When a pool cleaner is lifted out, its water must leave through the wall behind each side wheel, yet while it runs the pump's suction must not draw water in there. Heights count from the floor along that 3 mm wall: three windows, 7.6 mm wide at 9.3 mm pitch, reach from 16.5 to 45 mm, and two 3 mm holes lie at 49 mm, 9.3 mm either side of the middle. A screen 2.5 mm thick with the same two holes stands against the inner face and has to be held as well. Only some 40 mm of water pushes the valve open, in chlorinated water. 100,000 a year, fitted by hand.

With 40 mm of water, about 0.4 kPa, on 650 mm² of window there is only a quarter of a newton to open the valve. A hinged plate would need a pin and its friction, so I make the whole valve one soft sheet that bends above the windows. Silicone stays supple in chlorinated water.

The sheet is 1.2 mm thick, 30 mm wide and 38.8 mm high. It laps the windows by 1.9 mm at the sides and 3 mm at the foot, and suction presses it onto the wall.

Two nipples, moulded on, go through wall and screen and hold both. Their 2.8 mm shanks have 5.55 mm of grip for the 5.5 mm stack, and 4 mm heads behind it. Each head runs out in a 2.5 mm taper and then a tail 2 mm thick and 15 mm long, to be pulled through the 3 mm hole. The taper alone would be too short to pull by: it jams with its end 1.25 mm into the hole, over 4 mm short of the screen's far face, and so soft a nipple can't be relied on to push through. Of the tail, some 10 mm then stands out behind the screen to be gripped; it is snipped off once the head is through. Silicone stretches enough for the heads to strip out of the mould without slides.

CAD program (build123d, mm):

```python
"""Drain flap. It lies on z = 0; y is the height above the floor. Its nipples pass through the wall and the screen, and hold both."""
# It is drawn as moulded: the nipples are pulled through by their tails, which are then snipped off

from collections import namedtuple
from math import radians, sin, tan
from build123d import *

WALL = 3
DRAIN_Z0 = 16.5
DRAIN_PITCH = 9.3
NIPPLE_Z = 49
NIPPLE_D = 3
DRAIN_FLAP_W = 30
SCREEN_T = 2.5
TAIL_D = 2
TAIL_L = 15
Via = namedtuple("Via", "x y")


def profile(*points):
    """A face through corners (x, y). (x, y, r) is a corner rounded to r, Via(x, y) a point on an arc between its neighbours."""
    at, stops = [Vector(p[0], p[1]) for p in points], []
    for k, p in enumerate(points):
        if len(p) == 3:
            u, v = (at[k - 1] - at[k]).normalized(), (at[(k + 1) % len(at)] - at[k]).normalized()
            half = radians(u.get_angle(v)) / 2
            run, rise = p[2] / tan(half), p[2] / sin(half) - p[2]
            stops += [(at[k] + u * run, False), (at[k] + (u + v).normalized() * rise, True), (at[k] + v * run, False)]
        else:
            stops.append((at[k], isinstance(p, Via)))
    edges = []
    for (a, a_via), (b, b_via), (c, _) in zip(stops, stops[1:] + stops[:1], stops[2:] + stops[:2]):
        if not a_via:
            edges.append(Edge.make_three_point_arc(a, b, c) if b_via else Edge.make_line(a, b))
    face = Face(Wire(edges))
    return face if face.normal_at().Z > 0 else -face


def rect(x0, x1, y0, y1, r=0):
    x0, x1 = sorted((x0, x1))
    return profile(*[(x, y, r) if r else (x, y) for x, y in ((x0, y0), (x1, y0), (x1, y1), (x0, y1))])


def turned(*points):
    """A profile of (r, z) revolved about z."""
    with BuildPart() as body:
        with BuildSketch(Plane.XZ):
            add(profile(*points))
        revolve(axis=Axis.Z)
    return body.part


NIPPLES = [(-DRAIN_PITCH, NIPPLE_Z), (DRAIN_PITCH, NIPPLE_Z)]

grip = WALL + SCREEN_T + 0.05
with BuildPart() as flap:
    with BuildSketch():
        add(rect(-DRAIN_FLAP_W / 2, DRAIN_FLAP_W / 2, DRAIN_Z0 - 3, NIPPLE_Z + 3.3, 2))
    extrude(amount=1.2)
    with Locations(*NIPPLES):
        add(turned((0, 0), (NIPPLE_D / 2 - 0.1, 0), (NIPPLE_D / 2 - 0.1, -grip), (NIPPLE_D / 2 + 0.5, -grip),
                   (NIPPLE_D / 2 + 0.5, -grip - 0.5), (TAIL_D / 2, -grip - 3),
                   (TAIL_D / 2, -grip - 3 - TAIL_L), (0, -grip - 3 - TAIL_L)))

result = flap.part
```
